Each side of a delivery robot needs a rocking bar that holds a hub-motor wheel at one end and a castor's arm at the other. Take the axle's centre as datum. The bar rocks on a 16 mm pin 110 mm ahead, at the same height, in two bought flanged bushes, 18 mm outside and 12 long; between the pin's thrust collar and the tyre there are 42 mm. The fixed axle is 20 mm, hollow for its leads, with flats 17 apart above and below; it must come out downward, and brings 245 N and up to 18 N m. On a face 22.5 mm above the axle's centre lies the castor's arm, with four M6 screws, 16 mm apart across, 34 behind and 18 ahead of the pivot; a lever's pad presses on the same face over the axle with 130 N. A 30 mm high buffer with an M6 stud must meet the floor plate, 50.5 mm below the axle, when the wheel has dropped 9 mm. Yearly need: 400.

The bar is 6061-T6, 32 x 38 mm and 160 long, sawn from flat stock. With bush flanges, shim and circlip, 32 mm fits the 42 available. Machining axle seat, arm face and pivot bore from the same two faces keeps wheel and castor in line.

The axle enters from below into a 20 mm slot, and its upper flat bears on the roof. A separate cap squeezes the lower flat. Its seat is cut so that a 0.5 mm gap stays open, and the screws clamp the axle, not the bar. Four M6 threads take it. Its screws are tightened crosswise to 4 N m only, with thread-locker: an M6's full torque, about 10 N m, would crush the hollow axle onto its leads.

Above the slot 14 mm of metal remain. If that web took all 18 N m, the stress would be 18,000 / (32 x 14² / 6) = 17 MPa. The clamp bends it more. At 4 N m each screw pulls about 4,000 / (0.2 x 6) = 3,300 N, and two stand on each side, 16 mm from the axle's middle: at most 2 x 3,300 x 16 / (32 x 14² / 6) = 101 MPa. Together that is 118 MPa, against a yield of 240.

The underside lies 15.5 mm below the axle's centre, so the buffer starts 5 mm off the plate. It belongs 61 mm behind the pivot, where 9 mm at the wheel makes 5. The bush bore is reamed to H7 with 1 mm lead-ins.

The model, in FreeCAD:

```python
"""Wheel carrier. The axle's upper flat bears in the slot; the cap below squeezes the other flat. Origin: under the axle."""

import FreeCAD as App
import Part
from FreeCAD import Vector

CLEARANCE = 28
PLATE_T = 4
FLOOR = CLEARANCE + PLATE_T
WHEEL_D = 165
AXLE_Z = WHEEL_D / 2
AXLE_D = 20
AXLE_FLATS = 17
CASTOR_H = 105
PIVOT_Y, TRAVEL = 110, 9
BUSH_D = 18
BUSH_T = 1
ROCKER_W = 32
CARRIER_H = 38
HEEL = 26
ARM_PITCH = 16
ARM_SCREW_Y = (-34, 18)
ARM_THREAD = 12
CARRIER_Z = CASTOR_H - CARRIER_H
PIVOT_Z = AXLE_Z  # of carrier
CAP_L = 48
CAP_PITCH = (16, 32)
CAP_THREAD = 16
CAP_ROOM = 1
CLAMP_GAP = 0.5
REBOUND_H = 30
REBOUND_Y = round(PIVOT_Y * (CARRIER_Z - REBOUND_H - FLOOR) / TRAVEL) - PIVOT_Y
PITCH = {3: 0.5, 4: 0.7, 5: 0.8, 6: 1, 8: 1.25}


def grid(pitch, at=(0, 0)):
    """The corners of a hole pattern; two places if one pitch is 0."""
    return sorted({(at[0] + a * pitch[0] / 2, at[1] + b * pitch[1] / 2) for a in (-1, 1) for b in (-1, 1)})


def holes(part, points, d, z, depth):
    """Round holes at points of the plane at height z, depth to each side of it."""
    return part.cut([Part.makeCylinder(d / 2, 2 * depth, Vector(x, y, z - depth)) for x, y in points])


def blind_threads(part, points, d, z, depth):
    """Tapped holes, drilled 3 deeper."""
    part = holes(part, points, d, z, depth)
    return holes(part, points, d - PITCH[d], z, depth + 3)


AXLE_SEAT = AXLE_Z + AXLE_FLATS / 2 - CARRIER_Z
CAP_SEAT = AXLE_SEAT - AXLE_FLATS + CLAMP_GAP


def lead_ins(part, d, size):
    rims = [e for e in part.Edges if isinstance(e.Curve, Part.Circle) and abs(e.Curve.Radius - d / 2) < 0.01]
    return part.makeChamfer(size, rims)


def arm_screws(pivot=0, way=1):
    """The screws of a castor arm that points along y from its pivot."""
    return [p for y in ARM_SCREW_Y for p in grid((ARM_PITCH, 0), (0, pivot + way * y))]


def slot(length, height):
    """A slot across the carrier, open below, centred on the axle."""
    return Part.makeBox(ROCKER_W, length, height, Vector(-ROCKER_W / 2, -length / 2, 0))


carrier = Part.makeBox(ROCKER_W, PIVOT_Y + HEEL + CAP_L / 2, CARRIER_H, Vector(-ROCKER_W / 2, -PIVOT_Y - HEEL, 0))
carrier = carrier.cut(slot(CAP_L + 2 * CAP_ROOM, CAP_SEAT))
carrier = carrier.cut(slot(AXLE_D, AXLE_SEAT))
pivot = Vector(-ROCKER_W / 2, -PIVOT_Y, PIVOT_Z - CARRIER_Z)
carrier = carrier.cut(Part.makeCylinder(BUSH_D / 2, ROCKER_W, pivot, Vector(1, 0, 0)))  # H7
carrier = lead_ins(carrier, BUSH_D, BUSH_T)
carrier = blind_threads(carrier, grid(CAP_PITCH), 6, CAP_SEAT, CAP_THREAD)
carrier = blind_threads(carrier, [(0, REBOUND_Y)], 6, 0, ARM_THREAD)
carrier = blind_threads(carrier, arm_screws(-PIVOT_Y, -1), 6, CARRIER_H, ARM_THREAD)

result = carrier
Part.show(result)
```
